A microswitch in a charging connector's handle has bare tabs, two resistors and two leads soldered to it. They are to be cast in resin against damp, and something must contain the resin while it sets.
- Switch body: 19.8 x 6.4 mm at its foot. Heights run from the foot toward the tabs.
- Tabs end at 6.4 mm and the resistors at 9.4 mm. The resin is filled to 11 mm, with the tabs pointing up.
- The leads come out through the resin's open surface.
- On the other side of the foot, 2.9 mm from it, are the centres of the switch's mounting holes. The handle supports the switch there on posts 3.8 mm across.
- The container stays on the switch for good, close to 230 V cores.
- -30 to 40 °C outside, warmer within the handle.
- 30,000 a year.

The switch itself can serve as the bottom, so the shell is just a rectangular sleeve, open at both ends, with a small stop on each end wall. It is pushed over the foot with 0.1 mm of play per side. That is enough to fit by hand, but the gap is no seal. It is 52 mm round and 0.8 mm deep, and 11 mm of resin presses on it with about 120 Pa. At 1 Pa s, 52 x 0.1³ x 120 / (12 x 1 x 0.8) = 0.65 mm³/s would run out of a plain sleeve, or about 40 mm³ a minute from a fill of some 1.4 cm³. The stops cover only 8 mm of the 52, so some 33 mm³ a minute would still be lost.

It overlaps the switch by 0.8 mm. The posts come within 1.0 mm of the foot, so a deeper overlap would soon strike them and keep the switch off its seat. A plain sleeve can slide down the switch, and 0.2 mm too far brings it to the posts. So a stop, 4 mm wide and 1 mm thick, stands out 0.7 mm from each end wall and rests on the foot. The stops end 9.3 mm from the switch's middle. The tabs reach out to 8.3 mm and the leads to 9.15 mm, so the shell still passes over them. The long sides have no room for a ledge, as the resistors come within 0.2 mm of the wall.

The gap is closed during potting by a fixture: a silicone nest that fits closely round the switch, with its top 0.6 mm below the foot. The switch stands in it on a hard floor, with a hole for the plunger. The shell is held down with its stops on the foot until the resin has set, which squeezes the nest by 0.2 mm and closes the gap. At the other end the rim stands at 11.5 mm, 0.5 mm above the resin, so that a slightly generous fill does not run over.

The wall is 1.4 mm at the switch and thins to 1.1 mm at the rim. Inside and outside taper so that the whole sleeve lies in one half of the mould and draws straight off. Only the undersides of the stops are formed by the other half, on two pads 0.8 mm high. PC-ABS V0 is flame retardant, which matters next to mains cores. The resin bonds the shell in place, so it needs no clips.

The model, in FreeCAD:

```python
"""Potting shell. Pushed over the microswitch's foot and filled with resin."""

import FreeCAD as App
import Part
from FreeCAD import Vector

SLOPE = 0.01  # draft of moulded faces
POT_L = 20
POT_W = 6.6
POT_H = 11
STOP_AT = 9.3  # from the middle; the leads reach out to 9.15
STOP_W = 4
STOP_T = 1


def pot_outline(z, inset=0):
    """The pot's rounded outline at height z, with its edges moved in by inset."""
    r = 0.3 - inset
    x, y = POT_L / 2 - inset - r, POT_W / 2 - inset - r
    up = Vector(0, 0, 1)
    arcs = [
        Part.makeCircle(r, Vector(x, y, z), up, 0, 90),
        Part.makeCircle(r, Vector(-x, y, z), up, 90, 180),
        Part.makeCircle(r, Vector(-x, -y, z), up, 180, 270),
        Part.makeCircle(r, Vector(x, -y, z), up, 270, 360),
    ]
    edges = []
    for arc, after in zip(arcs, arcs[1:] + arcs[:1]):
        edges += [arc, Part.makeLine(arc.Vertexes[-1].Point, after.Vertexes[0].Point)]
    return Part.Wire(edges)


def tiers(*levels):
    """A drafted block through levels of (z, inset)."""
    return Part.makeLoft([pot_outline(z, inset) for z, inset in levels], True, True)


def drafted(start, end, slope=SLOPE):
    """A pocket with the pot's outline at start, which widens toward end by slope."""
    return tiers((start, 0), (end, -abs(end - start) * slope))


def stop(side):
    """A ledge on one end wall, at side -1 or 1, which rests on the switch's foot."""
    wall = POT_L / 2 + 0.5
    profile = [(STOP_AT, 0), (wall, 0), (wall, STOP_T), (STOP_AT + STOP_T * SLOPE, STOP_T), (STOP_AT, 0)]
    face = Part.Face(Part.makePolygon([Vector(side * x, -STOP_W / 2, z) for x, z in profile]))
    return face.extrude(Vector(0, STOP_W, 0))


shell = tiers((-0.8, -1.4), (POT_H + 0.5, -1.25))
shell = shell.cut(drafted(-0.8, POT_H + 0.5))  # a silicone nest closes the gap round the switch during potting
shell = shell.fuse(stop(-1)).fuse(stop(1))

result = shell
Part.show(result)
```
